Two short arms are fixed to the shoulders of a seated toy astronaut, one each side, and do not move. Each shoulder is a flat upright face, 9 mm wide, with a round hole, 3.1 mm across and 3 mm deep; the face ends 2.5 mm above the hole's centre; take the hole's mouth as the datum. The cockpit leaves a bay for the arm: its floor is 9 mm below the hole, it is 13.2 mm wide, and it ends outboard in a half-round of 6.6 mm radius centred 3.2 mm from the shoulder. These widths are at the floor; the walls lean out by 1°. Above, the helmet overhangs the arm: its underside is 8.6 mm above the hole's centre at 0.1 mm from the shoulder, and 12 mm above it at 3 mm. Children will pull at the arms with up to 50 N, and water runs over them. The yearly need is 200,000.

I want one moulding for both sides, so the arm is symmetrical fore and aft. It is an ABS dome, 12.4 mm deep and 16.4 mm high at the shoulder, that rounds off 9.4 mm out. This follows the half-round end of the bay and clears its floor by 0.8 mm. With a half height of 8.5 mm the rim would have only 0.1 mm under the helmet, which moulding tolerances can use up; at 8.2 mm it has 0.4 mm.

A solid dome would sink as it cools. It is hollow, with walls of about 1.4 mm at the rim, and opens toward the shoulder, where the opening is hidden.

The peg is a 6 mm tube with a 3 mm bore. It enters the shoulder by 2.9 mm and is cemented there, with 0.05 mm all round for the cement. A straight 50 N pull on π × 6 × 2.9 = 55 mm² is 0.9 MPa. A sideways pull sets the peg's size: 50 N at the crown, 9.5 mm from the hole's mouth, would bend a solid 3 mm peg, which the 3.1 mm hole would take, to 50 × 9.5 / (π × 3³ / 32) = 179 MPa, and ABS bears about 40 MPa. The tube bends to 50 × 9.5 / (π × (6⁴ − 3⁴) / (32 × 6)) = 24 MPa. The sideways pull still needs a test, since the cement in so shallow a hole must carry the same bending.

The tube doesn't fit the shoulder's present hole. I ask the designer of the astronaut's body to widen the hole to 6.1 mm and set it 2 mm lower, which leaves 1.45 mm of the face above it and on each side, and to make the wall there 4.5 mm thick, so that the hole stays 3 mm deep and closed. The tube stands 2 mm below the dome's middle to suit.

The tube also runs on through the hollow to the crown, so the pull reaches the whole dome. A solid peg would leave a sink mark in the 1.4 mm crown; the tube's bore runs on as far as the dome's wall, to lessen this, though the tube's own 1.5 mm wall may still leave a faint ring. The tube is trimmed to end within the dome's wall: if it ran to 8.5 mm out at its full width, its underside would be 2 + 3 = 5 mm below the dome's middle, where the dome's half height is under 4.5 mm, and it would break out through the crown. The assembler sets the arm's angle, since the peg is round. A 0.3 mm groove marks the cuff.

The model, in FreeCAD:

```python
"""Arm. Along z, outward from the dome's rim, which stands 0.1 mm off the hole's mouth; y is up."""

import math
import FreeCAD as App
import Part
from FreeCAD import Vector

PEG_D, PEG_BORE, PEG_Y = 6, 3, -2  # a tube, set below the dome's middle
ARM = [(0, 6.2, 8.2), (3, 6.1, 7.8), (6, 5.4, 6.7), (8.3, 4, 4.5), (9.4, 2.2, 2.3)]  # (outward, half depth, half height)
Z = Vector(0, 0, 1)


def brick(x0, x1, y0, y1, z0, z1):
    return Part.makeBox(x1 - x0, y1 - y0, z1 - z0, Vector(x0, y0, z0))


def post(at, way, d, length, draft=0):
    """A round post or hole, d across where it starts; a positive draft widens it along its way."""
    if draft:
        return Part.makeCone(d / 2, d / 2 + length * math.tan(math.radians(draft)), length, at, way)
    return Part.makeCylinder(d / 2, length, at, way)


def oval(z, half_u, half_v):
    # the major axis lies along y
    ellipse = Part.Ellipse(Vector(0, half_v, z), Vector(-half_u, 0, z), Vector(0, 0, z))
    return Part.Wire([ellipse.toShape()])


def sleeve(inset):
    ovals = [oval(out - inset * (1 if out else 0.3), a - inset * (1 - out / 25), b - inset * (1 - out / 25)) for out, a, b in ARM]
    return Part.makeLoft(ovals, True, False, False, 8)


arm = sleeve(0)
arm = arm.cut(brick(-9, 9, -1.3, -0.7, 1, 12).cut(sleeve(0.3)))  # cuff
arm = arm.cut(sleeve(1.4))
# the peg ends within the dome's wall, which closes its bore
bore = post(Vector(0, PEG_Y, -3), Z, PEG_BORE, ARM[-1][0] + 3, -0.5)
peg = post(Vector(0, PEG_Y, 0), Z, PEG_D, ARM[-1][0], 0.5).common(sleeve(0.7))
peg = peg.fuse(post(Vector(0, PEG_Y, -3), Z, PEG_D, 3)).cut(bore)
arm = arm.fuse(peg)

result = arm
Part.show(result)
```
